The turret of our robot has an opening in its flat top, 154 mm front to back and 214 mm across, through which fitters reach the cables. It needs a lid.

Two motor leads leave through this lid, one to each side, for motors that stand behind it. Each passes a bought split gland with an M36 × 1.5 thread 9 mm long, 41 mm across its hexagon, with a locknut of the same width below. There is at least 60 mm of flat iron round the opening, which can be tapped. Along its left and right edges, 14 mm outside them, it already has eight open M6 holes each, by which the turret was held for machining. They stand 13 mm apart, from 39 mm behind the opening's middle to 65 mm before it, with the place at the middle left free. They lead inside, so the lid must close them too.

Coolant mist and chips settle on top, and people will lean on it. The lid comes off perhaps once a year. Quantity: 40 a year.

A flat plate does this job, since the turret's top is already flat. It is laser-cut from 4 mm S235 and painted. Steel of that thickness bears a leaning fitter and takes a thread.

The plate measures 210 × 270 mm, which gives a 28 mm land all round the opening for liquid gasket. The gasket is spread over the whole land, so that it closes the M6 holes as well. Eight M5 button screws hold it, one at each corner and one in the middle of each side. Their low heads catch few chips.

The two M36 × 1.5 holes are tapped in the plate itself. Four millimetres hold fewer than three turns, so the locknuts secure the glands from below. The holes lie 80 mm to either side of the middle and 30 mm behind it, toward the motors. The nuts' corners reach 104 mm out and still clear the opening's edge at 107 mm, so the lid goes on with its glands already fitted.

The model, in FreeCAD:

```python
"""Hatch. The origin is the middle of its underside; x points to the turret's front, and z up."""

import FreeCAD as App
import Part
from FreeCAD import Vector


def border(length, width, along=2, across=2):
    return tuple((length * (i / (along - 1) - 0.5), width * (k / (across - 1) - 0.5)) for i in range(along) for k in range(across)
                 if i in (0, along - 1) or k in (0, across - 1))


LENGTH, WIDTH, CORNER = 210, 270, 24
GRIP = 4
CLEARANCE = 5.5
BOLTS = border(182, 242, 3, 3)
HATCH_GLANDS = ((-30, -80), (-30, 80))
GLAND_THREAD = 36


def drill(spots, d):
    return [Part.makeCylinder(d / 2, GRIP + 2, Vector(x, y, -1)) for x, y in spots]


hatch = Part.makeBox(LENGTH, WIDTH, GRIP, Vector(-LENGTH / 2, -WIDTH / 2, 0))
hatch = hatch.makeFillet(CORNER, [e for e in hatch.Edges if e.BoundBox.ZLength > GRIP / 2])
hatch = hatch.cut(drill(BOLTS, CLEARANCE) + drill(HATCH_GLANDS, GLAND_THREAD))

result = hatch
Part.show(result)
```
